Background: a rover's rocker hub is held to its shaft by three long M4 cap screws, put in from outside. This part sits under their heads, on the hub's outer face. Angles are counted from one axis through the hub's centre.
- The hub face is flat over at least a 38 mm circle, with an open 16 mm cable bore in its middle that dust must not enter.
- Two legs leave the hub at 200° and 340°. Their bolted flanges, 22 mm wide and 21 to 26 mm out from the hub's centre, end level with the hub face.
- The M4 screws stand on a 27 mm circle at 50°, 130° and 270°. Heads are 7 mm across and 4 mm high.
- A flat-based marker carrier goes on top, on three M3 screws on a 50 mm circle at 90°, 210° and 330°. It must sit flat, and come off without loosening the hub.
- The rocker's torque doesn't pass through here, only the screws' clamping force.
- Six a year.

One plate can do three jobs here: spread the screw heads, close the cable bore and carry the markers. I mill it from 7075, since only 2.3 mm of metal stays under each head and I want that hard.

The disc is 38 mm across, to stay on the hub's face, with no hole in the middle, so it caps the bore. It is 6.5 mm thick. Counterbores 8 mm wide and 4.2 mm deep sink the 4 mm heads just below the surface, and the marker carrier lies flat over them.

The carrier's screws stand at 25 mm radius, outside the disc. Rather than enlarge the whole disc I add three round-ended lugs of 4 mm radius, blended in at 3.2 mm for the cutter. They are tapped M3 right through. The markers then come off on their own screws while the M4 ones stay tight.

The lugs at 210° and 330° reach over the leg flanges. With no gap there, a flange that stands 0.1 mm proud would hold the disc off the hub and let dust into the bore. So the undersides of all three lugs are milled back 0.5 mm outside the 38 mm circle, which leaves 6 mm of thread.

CAD program (FreeCAD, mm):

```python
"""Pivot end fitting."""

import FreeCAD as App
import Part
from FreeCAD import Vector
from math import atan2, cos, degrees, radians, sin, sqrt


def sind(angle):
    return sin(radians(angle))


def cosd(angle):
    return cos(radians(angle))


def polar(radius, angles):
    return [(radius * cosd(a), radius * sind(a)) for a in angles]


CLEAR = {2: 2.4, 2.5: 2.9, 3: 3.4, 4: 4.5, 5: 5.5}
ROCKER_R = 19
ROCKER_BOLTS = polar(13.5, (50, 130, 270))
FITTING_T, FITTING_LUGS = 6.5, polar(25, (90, 210, 330))
LUG_GAP = 0.5  # keeps the lugs off the leg flanges


def bore(solid, places, d, depth):
    """Holes down from the top of the fitting."""
    tools = [
        Part.makeCylinder(d / 2, depth + 1, Vector(x, y, FITTING_T - depth))
        for x, y in places
    ]
    return solid.cut(tools)


def lugged(radius, lugs, lug_r, blend, z):
    """A disc with a round-ended lug at each evenly spaced bolt."""
    edges = []
    for x, y in lugs:
        reach = sqrt(x * x + y * y)
        angle = degrees(atan2(y, x))
        turn = App.Rotation(Vector(0, 0, 1), angle)

        def at(along, across):
            return turn.multVec(Vector(along, across, 0)) + Vector(0, 0, z)

        # centre of the blend between the disc and the side of the lug
        across = lug_r + blend
        along = sqrt((radius + blend) ** 2 - across ** 2)
        scale = radius / (radius + blend)
        to_disc = Vector(-along, across, 0).normalize()
        to_disc.x, to_disc.y = -along / (radius + blend), across / (radius + blend)
        middle = (to_disc + Vector(0, 1, 0)).normalize() * blend
        mid_along, mid_across = along + middle.x, across - middle.y

        edges += [
            Part.Arc(at(along * scale, -across * scale),
                     at(mid_along, -mid_across),
                     at(along, -lug_r)).toShape(),
            Part.LineSegment(at(along, -lug_r), at(reach, -lug_r)).toShape(),
            Part.Arc(at(reach, -lug_r), at(reach + lug_r, 0), at(reach, lug_r)).toShape(),
            Part.LineSegment(at(reach, lug_r), at(along, lug_r)).toShape(),
            Part.Arc(at(along, lug_r),
                     at(mid_along, mid_across),
                     at(along * scale, across * scale)).toShape(),
        ]

        # along the disc to the next lug
        step = 360 / len(lugs)
        start = degrees(atan2(across, along))
        points = [
            at(radius * cosd(a), radius * sind(a))
            for a in (start, step / 2, step - start)
        ]
        edges.append(Part.Arc(*points).toShape())
    return Part.Face(Part.Wire(edges))


def make_pivot_end_fitting():
    profile = lugged(ROCKER_R, FITTING_LUGS, 4, 3.2, LUG_GAP)
    fitting = profile.extrude(Vector(0, 0, FITTING_T - LUG_GAP))
    fitting = fitting.fuse(Part.makeCylinder(ROCKER_R, LUG_GAP))  # only the disc stands on the hub
    fitting = bore(fitting, ROCKER_BOLTS, CLEAR[4], FITTING_T)
    fitting = bore(fitting, ROCKER_BOLTS, 8, 4.2)
    fitting = bore(fitting, FITTING_LUGS, 3, FITTING_T)
    return fitting


result = make_pivot_end_fitting()
Part.show(result)
```
